- Rear half of the cover round a robot's chassis, 450 mm across. Heights are above the floor, angles from straight behind.
- Inside it: a base plate of 219 mm radius at 76 to 88, and fixing points for M4 screws at ±78°, height 198.
- Glued into it afterwards: four forks that slide onto the base plate's rim and hold the foot, and two bosses, 8 mm long, that bridge to the fixing points.
- Above it: a liner of 218 mm radius, underside at 219. Drips from there must run off outside.
- Two charging contacts, 56 x 15 mm, at 111 and 139; a 10 mm beacon receiver at 165.
- Two 20 mm sonars in rubber sleeves at ±35°, height 170.
- Brake levers 2 mm thick, 177 mm either side of the middle, sweep heights 107 to 182.
- A 40 x 20 mm caster wheel with 15 mm trail swivels about a line 200 mm behind the axis.
- A safety strip sticks on outside, at 41 to 79; its thin lead goes inside.
- Wiped with disinfectant; 300 a year.

A cover this large, at 300 a year, suits vacuum forming from ABS: the tool is cheap and the wall is 3 mm. As a half ring it comes off a raised tool toward the rear, so the tucked foot and the sloping shoulder are no undercuts.

The shoulder brings the upper edge in to 216 mm, under the liner, and sheds drips outward. The skirt ends 32 mm above the floor, so the caster needs an arch, 70 mm wide and 12 high. Its top at 44 mm clears the 40 mm wheel.

The contact windows leave 2 mm all round. The lever slots are 8 x 80 mm, from 105 to 185, which leaves 2 mm below the sweep and 3 mm above it. These openings are routed. The round holes are drilled in a jig: 20 mm for the sonars, whose sleeves press in, 12 mm for the beacon, 4 mm for the lead and 4.5 mm for two screws near the seams.

CAD program (CadQuery, mm):

```python
"""Rear skirt. Straight behind is -y here, and z = 0 is the floor."""

import math
import cadquery as cq

WALL = 3
SEAM = 0.6
RUN_OUT = 30  # formed skins run on past their trim lines
SKIRT_R = 225
SKIRT_Z0 = 32
SKIRT_Z1 = 218.5
SKIRT_TUCK = 16
SKIRT_SHOULDER = 9
EDGE_WAY = (30, 68, 4)
TAIL_ARCH_W, TAIL_ARCH_H, TAIL_ARCH_ROUND = 70, 12, 5  # the tail caster swings through the rear skirt's foot, under the safety edge
SONAR_ANGLES, SONAR_Z, SONAR_D = (145, 215), 170, 20
SKIRT_SCREW_Z = 198
TRACK = 340
RELEASE_CRANK = 34
RELEASE_SLOT_W = 8
RELEASE_SLOT_H = 80
RELEASE_SLOT_Z = 145
CAM_FACE = 40
SHEET_T = 2
CONTACT_W = 56
CONTACT_H = 15
CONTACT_Z = (111, 139)
BEACON_Z = 165
BEACON_HOLE = 12
SHELL_TABS = (-102, -78, 78, 102)
CLEAR = {3: 3.4, 4: 4.5, 5: 5.5, 6: 6.6}
SIDES = (1, -1)


def tan(angle):
    return math.tan(math.radians(angle))


def cos(angle):
    return math.cos(math.radians(angle))


def pair(pitch, y=0):
    return [(i * pitch / 2, y) for i in SIDES]


def window(width, height, radius, places):
    """Openings routed through a cover from its -y side, at (x, z)."""
    return (
        cq.Workplane("XZ")
        .pushPoints(places)
        .rect(width, height)
        .extrude(3 * SKIRT_R)
        .edges("|Y")
        .fillet(radius)
    )


def radial_holes(body, angles, z, d):
    for angle in angles:
        drill = cq.Workplane("XZ", origin=(0, -150, z)).circle(d / 2).extrude(100)
        body = body.cut(drill.rotate((0, 0, 0), (0, 0, 1), angle))
    return body


def trim_half(z0, z1, width=3 * SKIRT_R):
    """The half of a formed skin that lies on the -y side of the seam, between two heights."""
    return (
        cq.Workplane("XY")
        .box(width, 2 * SKIRT_R, z1 - z0, centered=(True, False, False))
        .translate((0, -SEAM / 2 - 2 * SKIRT_R, z0))
    )


def skirt_skin(inset):
    """Tucked in at its foot. Its shoulder runs in under the liner, and sheds outward what drips from above."""
    low, high = SKIRT_Z0 - RUN_OUT, SKIRT_Z1 + RUN_OUT
    radius = SKIRT_R - inset
    # the bends move along the wall as the skin is inset
    tuck_z = SKIRT_Z0 + SKIRT_TUCK + inset * tan(25 / 2)
    shoulder_z = SKIRT_Z1 - SKIRT_SHOULDER - inset * tan(45 / 2)
    return (
        cq.Workplane("XZ")
        .polyline([
            (0, low),
            (SKIRT_R - (RUN_OUT + SKIRT_TUCK) * tan(25) - inset / cos(25), low),
            (radius, tuck_z),
            (radius, shoulder_z),
            (SKIRT_R - SKIRT_SHOULDER - RUN_OUT - inset / cos(45), high),
            (0, high),
        ])
        .close()
        .revolve(360, (0, 0, 0), (0, 1, 0))
        .edges(cq.selectors.NearestToPointSelector((0, 0, tuck_z)))
        .fillet(30 - inset)
        .edges(cq.selectors.NearestToPointSelector((0, 0, shoulder_z)))
        .fillet(8 - inset)
    )


CONTACT_WINDOWS = (CONTACT_W + 4, CONTACT_H + 4, 4, [(0, z) for z in CONTACT_Z])
RELEASE_SLOTS = (RELEASE_SLOT_W, RELEASE_SLOT_H, 3.5, pair(TRACK + 2 * (CAM_FACE - RELEASE_CRANK) + SHEET_T, RELEASE_SLOT_Z))
TAIL_ARCH = (TAIL_ARCH_W, 2 * TAIL_ARCH_H, TAIL_ARCH_ROUND, [(0, SKIRT_Z0)])

skirt = (
    skirt_skin(0)
    .cut(skirt_skin(WALL))
    .intersect(trim_half(SKIRT_Z0, SKIRT_Z1))
    .cut(window(*CONTACT_WINDOWS))
    .cut(window(*RELEASE_SLOTS))
    .cut(window(*TAIL_ARCH))
)
skirt = radial_holes(skirt, EDGE_WAY[:1], *EDGE_WAY[1:])
skirt = radial_holes(skirt, [a for a in SHELL_TABS if abs(a) < 90], SKIRT_SCREW_Z, CLEAR[4])
skirt = radial_holes(skirt, [0], BEACON_Z, BEACON_HOLE)
skirt = radial_holes(skirt, [a - 180 for a in SONAR_ANGLES], SONAR_Z, SONAR_D)

result = skirt
```
